- Dark shroud that hides a dome camera's works and pans with the lens. Datum: the pan axis, at the mounting plate's face; z outward.
- Fixing: M3 nuts in the plate at x = -36 and -56, y = 0, reached only from the front.
- Outside it, a fixed bubble: inner sphere of radius 91.3 about z = -28.8, and straight sides of radius 81.5.
- The lens barrel is 40 mm across and reaches 29.5 mm from a tilt axis along x at z = 26. It swings from straight outward to -y.
- Inside, a motor reaches z = 43.5 at x = 41, and its plate z = 40 at x = 43, y = ±18.
- It turns 170 degrees each way, driven by 0.1 N m.
- Ten a year.

The shroud has to fill a thin space between the works and the bubble. I make it a spherical cap of 88 mm radius about the bubble's own centre, on a short skirt of 77 mm radius. That leaves 3.3 mm to the bubble's crown and 4.5 mm at its sides. With a 2 mm wall, the motor and its plate clear the inside by nearly 3 mm.

A slot 46 mm wide, 3 mm more than the barrel on each side, gives the lens a clear line out through most of its swing. A small floor behind the slot's outer end hides what would show through it.

Two hollow posts reach from the cap to the plate. A screwdriver goes down their 7 mm bores to screws at the bottom.

Cap, posts and floor in one piece would need a costly mould. Sintered nylon needs none, and the open underside lets the powder out. Black powder saves painting.

The part in FreeCAD (millimetres):

```python
"""Dome liner. The black shroud that pans with the lens. The mounting plate's face, the brief's z = 0, lies at z = 26 here."""

import math
import FreeCAD as App
import Part
from FreeCAD import Vector

CLEAR = {3: 3.4, 4: 4.5, 5: 5.5, 6: 6.6, 8: 9}  # clearance holes, ISO 273 medium
MEDIUM = 2
DOME_H = 26
BEZEL_H = 13
BUBBLE_R = 84
BUBBLE_H = 52
BUBBLE_SPHERE = (BUBBLE_R**2 + BUBBLE_H**2) / (2 * BUBBLE_H)
BUBBLE_CENTRE = DOME_H + BEZEL_H + BUBBLE_H - BUBBLE_SPHERE
GIMBAL_L = 16
PAN_Z = 8
YOKE_Z = PAN_Z + GIMBAL_L
LINER_POSTS = (-36, -56)
LINER_SPHERE, LINER_R, LINER_SLOT = 88, 77, 46


def pegs(d, length, points):
    return [Part.makeCylinder(d / 2, length, Vector(*p)) for p in points]


def dome_section(sphere, t, radius, bottom):
    """Half section of a shell about the bubble's centre: a cap on a short skirt."""
    lines = []
    for inset in (0, t):
        r, big = radius - inset, sphere - inset
        angle = math.asin(r / big)
        foot_point = Vector(0, -r, bottom)
        edge, middle, crown = [
            Vector(0, -big * math.sin(a), BUBBLE_CENTRE + big * math.cos(a))
            for a in (angle, angle / 2, 0)
        ]
        lines.append((foot_point, edge, middle, crown))
    (foot_1, edge_1, middle_1, crown_1), (foot_2, edge_2, middle_2, crown_2) = lines
    return Part.Face(Part.Wire([
        Part.LineSegment(foot_1, edge_1).toShape(),
        Part.Arc(edge_1, middle_1, crown_1).toShape(),
        Part.LineSegment(crown_1, crown_2).toShape(),
        Part.Arc(crown_2, middle_2, edge_2).toShape(),
        Part.LineSegment(edge_2, foot_2).toShape(),
        Part.LineSegment(foot_2, foot_1).toShape(),
    ]))


foot, top = YOKE_Z + MEDIUM, BUBBLE_CENTRE + LINER_SPHERE

ball = Part.makeSphere(LINER_SPHERE - 1, Vector(0, 0, BUBBLE_CENTRE))
posts = [post.common(ball) for post in pegs(11, top, [(x, 0, foot) for x in LINER_POSTS])]

dome = dome_section(LINER_SPHERE, 2, LINER_R, foot).revolve(Vector(0, 0, 0), Vector(0, 0, 1), 360)

# a floor behind the slot
floor = Part.makeCylinder(LINER_R - 1, 2, Vector(0, 0, foot)).common(
    Part.makeBox(2 * LINER_R, LINER_R - LINER_SLOT / 2, 2, Vector(-LINER_R, -LINER_R, foot))
)

liner = dome.multiFuse(posts + [floor]).removeSplitter()

# the slot is round at the crown and runs out through the skirt
half, z = LINER_SLOT / 2, foot + 8
front = -LINER_R - half
slot = Part.Face(Part.Wire([
    Part.Arc(Vector(half, 0, z), Vector(0, half, z), Vector(-half, 0, z)).toShape(),
    Part.LineSegment(Vector(-half, 0, z), Vector(-half, front, z)).toShape(),
    Part.LineSegment(Vector(-half, front, z), Vector(half, front, z)).toShape(),
    Part.LineSegment(Vector(half, front, z), Vector(half, 0, z)).toShape(),
])).extrude(Vector(0, 0, top + 1 - z))
liner = liner.cut(slot)

for hole in pegs(7, top, [(x, 0, foot + 4) for x in LINER_POSTS]):
    liner = liner.cut(hole)
for hole in pegs(CLEAR[3], 4, [(x, 0, foot) for x in LINER_POSTS]):
    liner = liner.cut(hole)

result = liner
Part.show(result)
```
